Seal the joint between a motor's flat top and the small plastic cap over its power connection. Positions are (x, y) from the middle of the cap, in mm.

- Cap footprint 30 x 25, corners of 2.5 radius.
- Two feet on the cap, 4.4 across, at (±12.5, -3.5), reach the metal around the screws and set the closed gap at 1.2. The screws stand in the open, outside the sealed room.
- Inside the seal: a lead slot 15.6 x 5.6 around (0, 8), filled flush with plastic, its plug, an earth screw with a 6 mm washer at (9.6, 4.2), and a 2 mm hole at (-8, 0) that runs into the motor, with a dowel pressed in below the surface.
- IP65 spray outside, metal at up to 123 °C.
- 20,000 a year.

NBR would harden at this temperature, so the sheet is FKM. The part is flat, and a steel-rule die cuts it in one stroke.

A thickness of 1.5 mm closed to 1.2 gives 20 % of squeeze, set by the feet and not by the screwdriver.

The outline follows the cap. Open notches, 4.7 mm wide, let the feet through from the sides, so the sealing line passes inside the screws. For that the window is 14 mm wide between them, then widens to 25.8 mm round the plug and earth screw. The rubber is about 2 mm wide along the edges and 1.75 mm at its narrowest, between notch and window. Behind the lead slot, 1.7 mm of it bears on metal. Between the dowel's hole and the notch beside it, 2.3 mm does.

CAD program (build123d, mm):

```python
"""Cap gasket."""

from build123d import *

CAP_W = 30
CAP_L = 25
CAP_SCREW_X = 12.5
CAP_SCREW_Y = -3.5
CAP_GASKET_T = 1.5
CAP_FOOT_D = 4.4
GASKET_WEB = 2.1


def outline(points, plane=Plane.XY, radius=0):
    area = sum(a[0] * b[1] - b[0] * a[1] for a, b in zip(points, [*points[1:], points[0]]))
    with BuildSketch(plane) as sketch:
        Polygon(*(points if area > 0 else points[::-1]), align=None)
        if radius:
            fillet(sketch.vertices(), radius)
    return sketch.sketch


CAP_SCREWS = [(-CAP_SCREW_X, CAP_SCREW_Y), (CAP_SCREW_X, CAP_SCREW_Y)]

with BuildPart() as part:
    with BuildSketch():
        RectangleRounded(CAP_W, CAP_L, 2.5)
        # one window, narrow between the screws and wide round the socket and the earth screw
        neck, wide, end, step = CAP_SCREW_X - 5.5, CAP_W / 2 - GASKET_WEB, CAP_L / 2 - GASKET_WEB + 0.1, CAP_SCREW_Y + 4.1
        half = [(neck, -end), (neck, step - 2), (neck + 2, step), (wide, step), (wide, end)]
        add(outline(half + [(-x, y) for x, y in half[::-1]], radius=0.8), mode=Mode.SUBTRACT)
        with Locations(*[(x * 1.3, y) for x, y in CAP_SCREWS]):
            SlotCenterToCenter(0.6 * CAP_SCREW_X, CAP_FOOT_D + 0.3, mode=Mode.SUBTRACT)
    extrude(amount=CAP_GASKET_T)

result = part.part
```
